On a robot's forearm a laser range finder of 0.3 kg has to sit on top of a sight housing that is much narrower than itself, and this part joins them and keeps the beam's direction through jolts of 10 g. Taking the housing's inner edge and its rear screw as datum, the housing's flat top is 24 mm wide and has two M3 threads, 4 mm deep, 13 mm in and 36 mm apart; the finder's flat base covers 10 to 70 mm across and −22 to 92 mm along, with M4 threads 48 mm across, at −5 and 75 along. It is used outdoors, in 60 robots a year.

Both neighbours are flat and lie one above the other, so a flat plate does the job: 6061-T6, 4 mm thick, laser-cut to 114 × 70 mm, then drilled and countersunk.

The two pairs of screws come from opposite sides. The M3 screws go down into the housing first, and their heads must vanish because the finder's base covers them, so they are countersunk. The M4 screws then come up from below, where the plate overhangs the housing and a key can reach them.

Jolted at 10 g, the finder weighs 30 N and acts 16 mm beyond the housing's edge. That is 0.48 N·m, which bends the plate with under 2 MPa and pulls each M3 screw with 480 / (2 × 11) = 22 N. A jolt that throws the finder upward is worse, for the plate then prises over the housing's inner edge: the two M3 screws together hold 30 × 40 / 13 = 92 N, which even one of them bears many times over, and the plate bends along their line with 30 × 27 = 810 N·mm, or 3 MPa. Strength would allow thinner sheet; the 4 mm gives stiffness for the beam and depth for the countersinks.

CAD program (build123d, mm):

```python
"""Finder plate."""

import math
from functools import cache
from build123d import *

def grid(xs, ys):
    return [(x, y) for x in xs for y in ys]


def both(half, middle=0):
    return (middle - half, middle + half)


CLEARANCE = {2.5: 2.9, 3: 3.4, 4: 4.5, 5: 5.5, 6: 6.6, 8: 9}
SUNK_HEAD = 2.24  # ISO 10642, times the thread
SIGHT_SIDES = (36, 60)
FINDER, FINDER_AT, FINDER_PLATE_T, FINDER_BOLTS = (114, 30, 60), (367, 76), 4, grid(both(40), [8])
FINDER_PLATE_BOLTS = grid((332, 368), [49])


def outline(*corners):
    """A face through (x, y) corners; a third number rounds that corner."""
    points, ends = [Vector(c[0], c[1]) for c in corners], []
    for k, corner in enumerate(corners):
        here, r = points[k], corner[2] if len(corner) > 2 else 0
        back, on = (points[k - 1] - here).normalized(), (points[(k + 1) % len(points)] - here).normalized()
        half = math.radians(back.get_angle(on)) / 2
        ends.append([here + back * (r / math.tan(half)), here + (back + on).normalized() * (r / math.sin(half) - r), here + on * (r / math.tan(half))] if r else [here])
    return closed(ends)


def closed(runs):
    """A face from points and three-point arcs in turn, joined by straight lines."""
    edges = []
    for before, run in zip([runs[-1], *runs], runs):
        if (Vector(before[-1]) - Vector(run[0])).length > 1e-6:
            edges.append(Edge.make_line(before[-1], run[0]))
        if len(run) == 3:
            edges.append(Edge.make_three_point_arc(*run))
    face = Face(Wire(edges))
    return face if face.normal_at().Z > 0 else -face


def rect(x0, y0, x1, y1, r=0):
    return outline((x0, y0, r), (x1, y0, r), (x1, y1, r), (x0, y1, r))


FRONT_VIEW = Plane((0, 0, 0), (1, 0, 0), (0, -1, 0))  # sketch in (x, z)


def pad(sketch, start, end, along="Z", mode=Mode.ADD):
    """Extrudes a sketch between two levels: drawn in (x, y) along Z, (y, z) along X, (x, z) along Y."""
    plane, low = {"Z": (Plane.XY, min(start, end)), "X": (Plane.YZ, min(start, end)), "Y": (FRONT_VIEW, -max(start, end))}[along]
    extrude(plane.offset(low) * sketch, amount=abs(end - start), dir=plane.z_dir, mode=mode)


def spots(points, level, out="+Z"):
    """Places on a face that looks toward out; the points are drawn as for pad."""
    sign, axis = int(out[0] + "1"), "XYZ".index(out[1])
    normal = [sign * (k == axis) for k in range(3)]
    return [Plane((*p[:axis], level, *p[axis:]), (0, 1, 0) if axis == 0 else (1, 0, 0), normal).location for p in points]


def shifted(points, by):
    return [(x + by[0], y + by[1]) for x, y in points]


def drilled(places, d, depth):
    with Locations(*places):
        Cylinder(d / 2, depth, align=(Align.CENTER, Align.CENTER, Align.MAX), mode=Mode.SUBTRACT)


def cleared(places, size, depth):
    drilled(places, CLEARANCE[size], depth)


def coned(places, small, large):
    with Locations(*places):
        Cone(small / 2, large / 2, (large - small) / 2, align=(Align.CENTER, Align.CENTER, Align.MAX), mode=Mode.SUBTRACT)


def countersunk(places, size, depth):
    cleared(places, size, depth)
    coned(places, CLEARANCE[size], SUNK_HEAD * size)


@cache
def make_finder_plate():
    """Drawn in (forward, to the right), which are the brief's along and across: the housing's rear screw is at x = 332, its inner edge at y = 36. z = 0 is the plate's top, and z runs down."""
    with BuildPart() as plate:
        pad(rect(FINDER_AT[0] - FINDER[0] / 2, SIGHT_SIDES[0], FINDER_AT[0] + FINDER[0] / 2, FINDER_AT[1] + FINDER[2] / 2, 4), 0, FINDER_PLATE_T)
        countersunk(spots(FINDER_PLATE_BOLTS, 0, "-Z"), 3, FINDER_PLATE_T)
        cleared(spots(shifted(FINDER_BOLTS, FINDER_AT), FINDER_PLATE_T), 4, FINDER_PLATE_T)
    return plate.part


result = make_finder_plate()
```
